We need the upper surface of a drone's removable starboard wing panel, 100 a year.

Datum: x outboard from the aircraft's centre, y aft from the root's leading edge.

- Root at x 624, chord 415 mm. At x 1690 the chord is 302 mm and the leading edge is at y 73. The tip ends at x 1800, its trailing corner raised 54 mm.
- Section: 15% thick, 4% camber.
- It is bonded to a lower skin along the leading and trailing edges, and inside to ribs, spars and rigid foam cores that are cut to suit it.
- An aileron fills the trailing edge from x 860 to 1688. Its hinge line runs from y 345 to y 327.7 on this surface.
- Two latch keepers sit at x 639, y 75 and 366, each on two 2.2 mm screws 12 mm apart fore and aft. Behind each, a 6 mm plywood pad is bonded to the inside of the skin.

Air load reaches 0.9 kPa. It stands outdoors in the sun. We have no laminating room.

This is a large, shallow, double-curved shell with a modest air load and no lay-up available. I form it from ABS sheet over a one-sided tool and trim it on the router. Bare ABS turns brittle in the sun, so the outside is painted light grey, with all bonding faces masked.

The wall is 1.2 mm, which weighs 1.26 kg/m². That is too thin to stay flat alone, but the foam cores, ribs and spars bonded inside support it.

The seam lies on the leading and trailing edges, so along the straight panel the surface never turns back under itself and the shell lifts off its tool. At the tip the seam climbs with the raised corner, and the rim is trimmed as a narrow land that follows it.

The aileron bay is cut 0.6 mm ahead of the hinge line, half of a 1.2 mm gap, with 2 mm radii in its corners. The keepers get four 2.5 mm holes, which clear their screws; the thread has to bite in something thicker behind the skin, which is the 6 mm plywood pad.

The model, in CadQuery:

```python
"""Panel upper skin starboard. Here x runs to port from the aircraft's centre, so the panel lies at negative x: the brief's x with its sign changed."""

import math
import cadquery as cq

WALL = 1.2
SEAM = 0.085  # half the bond line between two skins
GAP = 0.6  # round hatches and between parts that come apart
CHORD, THICK, CAMBER, STRAIGHT_AFT = 415, 0.15, 0.04, 0.76
JOINT_X, BEND_X, TIP_X = 624, 1690, 1800
BEND_LEAD, BEND_CHORD = 73, 302  # leading edge's set-back and the chord where the tip begins
TIP_RISE = 54
TIP_ROWS = [(BEND_X, BEND_LEAD, 375, 1), (1716, 77, 374, 0.94), (1740, 90, 373, 0.83), (1758, 117, 373, 0.7), (1771, 162, 373, 0.56),
            (1783, 220, 373, 0.44), (1792, 282, 374, 0.35), (TIP_X, 345, 375, 0.3)]  # x, leading edge, trailing edge, share of the thickness
AILERON_FROM, AILERON_TO, AILERON_HINGE = 860, 1688, 0.845
HINGE_GAP = 1.2
LATCH_Y = (75, 366)
KEEPER_BACK = 15
LATCH_PITCH = 12
AILERON_HORN_X = 1036
X, Y, Z = cq.Vector(1, 0, 0), cq.Vector(0, 1, 0), cq.Vector(0, 0, 1)


def steps(a, b, count):
    return [a + (b - a) * k / count for k in range(count + 1)]


def fair(rows, at):
    """The row at a place between the given ones, on curves that never overshoot."""
    k = min(int(at), len(rows) - 2)
    t, out = at - k, []
    for column in zip(*rows):
        rate = [column[i + 1] - column[i] for i in (max(k - 1, 0), k, min(k + 1, len(rows) - 2))]
        p, q = (2 * a * b / (a + b) if a * b > 0 else 0 for a, b in zip(rate, rate[1:]))
        out.append((1 + 2 * t) * (1 - t) ** 2 * column[k] + t * (1 - t) ** 2 * p + t * t * (3 - 2 * t) * column[k + 1] + t * t * (t - 1) * q)
    return out


def curve(points):
    return cq.Edge.makeSpline(points, parameters=list(range(len(points))))


def outline(*runs):
    """A closed wire: each run of points is a spline, and straight lines join the runs."""
    edges = []
    for run, following in zip(runs, runs[1:] + runs[:1]):
        if len(run) > 1:
            edges.append(curve(run))
        if (run[-1] - following[0]).Length > 1e-6:
            edges.append(cq.Edge.makeLine(run[-1], following[0]))
    return cq.Wire.assembleEdges(edges)


def offset_grid(grid, by):
    """Sections moved outward along the surface's normal; their rims keep their height."""
    out = []
    for i, row in enumerate(grid):
        before, after, line = grid[max(i - 1, 0)], grid[min(i + 1, len(grid) - 1)], []
        for j in range(len(row)):
            n = (row[min(j + 1, len(row) - 1)] - row[max(j - 1, 0)]).cross(after[j] - before[j])
            if j in (0, len(row) - 1):
                n = cq.Vector(n.x, n.y, 0)
            line.append(n.normalized())
        side = math.copysign(by, line[len(row) // 2].z)
        out.append([p + n * side for p, n in zip(row, line)])
    return out


def lofted(wires, breaks):
    """One solid through the sections, in lengths that meet at the numbered ones."""
    marks = [0, *breaks, len(wires) - 1]
    faces = [cq.Face.makeFromWires(wires[0]), cq.Face.makeFromWires(wires[-1])]
    for a, b in zip(marks, marks[1:]):
        length = cq.Solid.makeLoft(wires[a:b + 1])
        faces += [face for face in length.Faces() if len(face.Edges()) == 4]  # the sides, without the ends
    return cq.Solid.makeSolid(cq.Shell.makeShell(faces))


def skin(inner, outer, breaks):
    """The wall between two grids. Outer rows are two points longer and end in the lands of a trimmed flange."""
    return lofted([outline(a, b[-1:], b[-2:0:-1], b[:1]) for a, b in zip(inner, outer)], breaks)


def flanged(inner):
    """The outside of a skin whose parting isn't flat."""
    def parting(p):
        return tip_rise(p.x, p.y)

    def steep(p):
        return math.hypot(1, *(parting(p + way * 0.5) - parting(p - way * 0.5) for way in (Y, X)))

    def lifted(p, by):
        return cq.Vector(p.x, p.y, parting(p) + SEAM + by * steep(p))

    def higher(p, q):
        return p if p.z > q.z else q

    rows = []
    for before, row, after, offsets in zip(inner[:1] + inner, inner, inner[1:] + inner[-1:], offset_grid(inner, WALL)):
        rims = []
        for k in (0, -1):
            way = (after[k] - before[k]).cross(Z).normalized()
            rims.append(row[k] + way * math.copysign(WALL, way.dot(row[k] - row[len(row) // 2])))
        offsets[1] = higher(offsets[1], lifted((rims[0] + offsets[2]) * 0.5, WALL + 0.25))
        rows.append([lifted(rims[0], 0), lifted(rims[0], WALL), *(higher(p, lifted(p, WALL)) for p in offsets[1:-1]),
                     lifted(rims[1], WALL), lifted(rims[1], 0)])
    return rows


SPACING = [t * t * (2.4 - 1.4 * t) for t in steps(0, 1, 22)]


def foil(s, thick, camber):
    """Height of the upper face at a share s of the chord: a four-digit section that runs straight to its trailing edge."""
    def naca(s):
        mean = camber * (s * (0.8 - s) / 0.16 if s < 0.4 else (0.2 + 0.8 * s - s * s) / 0.36)
        return mean + 5 * thick * (0.2969 * math.sqrt(s) - 0.126 * s - 0.3516 * s ** 2 + 0.2843 * s ** 3 - 0.1036 * s ** 4)
    slope = (naca(STRAIGHT_AFT + 0.001) - naca(STRAIGHT_AFT)) / 0.001
    return naca(min(s, STRAIGHT_AFT)) + slope * max(s - STRAIGHT_AFT, 0) - s * (naca(STRAIGHT_AFT) + slope * (1 - STRAIGHT_AFT))


def wing_station(x):
    """Leading edge, chord, thickness and camber of the room between the wing's skins."""
    t = max(x - JOINT_X, 0) / (BEND_X - JOINT_X)
    return BEND_LEAD * t + WALL, CHORD + (BEND_CHORD - CHORD) * t - 2 * WALL, THICK, CAMBER


def height(station, y):
    """Inner face of the skin at y."""
    lead, chord, thick, camber = station
    return chord * foil(min(max((y - lead) / chord, 0), 1), thick, camber) + SEAM


def foil_row(station, x):
    lead, chord = station[:2]
    return [cq.Vector(x, lead + s * chord, height(station, lead + s * chord)) for s in SPACING]


def on_skin(station, x, y, out=WALL):
    """A point on the skin's outside, over y of its inside, and the outward normal there."""
    normal = cq.Vector(0, height(station, y - 1) - height(station, y + 1), 2).normalized()
    return cq.Vector(x, y, height(station, y)) + normal * out, normal


def tip_rise(x, y):
    """The parting of the tip: an arc into a straight, steepest at the trailing edge."""
    t, arc = max(x - BEND_X, 0) / (TIP_X - BEND_X), 0.8
    return TIP_RISE / (1 - arc / 2) * (t * t / (2 * arc) if t < arc else t - arc / 2) * (0.3 + 0.7 * (y - BEND_LEAD) / BEND_CHORD)


PANEL_BREAKS = (1, 2, 3, 8, 12, 16, 20)


def panel_grids():
    stations = JOINT_X + GAP / 2, AILERON_HORN_X - 40, AILERON_HORN_X + 90, BEND_X
    tip = [fair(TIP_ROWS, k) for k in steps(0, len(TIP_ROWS) - 1, 21)]
    tip = [foil_row((lead + WALL, trail - lead - 2 * WALL, THICK * share, CAMBER * share), x) for x, lead, trail, share in tip]
    tip = [[p + Z * tip_rise(p.x, p.y) for p in row] for row in tip]
    straight = [foil_row(wing_station(x), x) for x in stations]
    outer = [[cq.Vector(x, p.y, p.z) for p in row] for row, x in zip(flanged(straight), stations)] + flanged(tip)[1:]
    for row in outer[len(stations) + 4:]:  # the sheet fills the corner over the rising land
        for k in (3, 2):
            row[k] = row[k] + Z * max((row[1].z + row[k + 1].z) / 2 + 0.1 - row[k].z, 0)
    end = [q + (q - p) * ((TIP_X - q.x) / (q.x - p.x)) for p, q in zip(*outer[-2:])]
    return straight + tip[1:], outer[:-1] + [end]


def keeper_plane(y):
    """Frame on the skin for a wing latch's keeper (x along the joint)."""
    x = JOINT_X + KEEPER_BACK
    q, m = on_skin(wing_station(x), x, y, WALL + 0.05)
    return cq.Plane(q, m.cross(X), m)


def hinge_y(x):
    station = wing_station(x)
    return on_skin(station, x, station[0] + AILERON_HINGE * station[1])[0].y


def aileron_bay():
    corners = [(AILERON_FROM, CHORD + 8), (AILERON_FROM, hinge_y(AILERON_FROM) - HINGE_GAP / 2),
               (AILERON_TO, hinge_y(AILERON_TO) - HINGE_GAP / 2), (AILERON_TO, CHORD - 25)]
    return (
        cq.Workplane("XY", origin=(0, 0, -400))
        .polyline(corners).close()
        .extrude(800)
        .edges("|Z")
        .filter(lambda e: e.Center().y < hinge_y(AILERON_FROM))
        .fillet(2)
    )


def make_panel_upper_skin_port():
    panel = cq.Workplane(obj=skin(*panel_grids(), PANEL_BREAKS)).cut(aileron_bay())
    for y in LATCH_Y:
        holes = (
            cq.Workplane(keeper_plane(y))
            .workplane(offset=2)
            .pushPoints([(-LATCH_PITCH / 2, 0), (LATCH_PITCH / 2, 0)])
            .circle(2.5 / 2)
            .extrude(-5)
        )
        panel = panel.cut(holes)
    return panel


def make_panel_upper_skin_starboard():
    return make_panel_upper_skin_port().mirror("YZ")


result = make_panel_upper_skin_starboard()
```
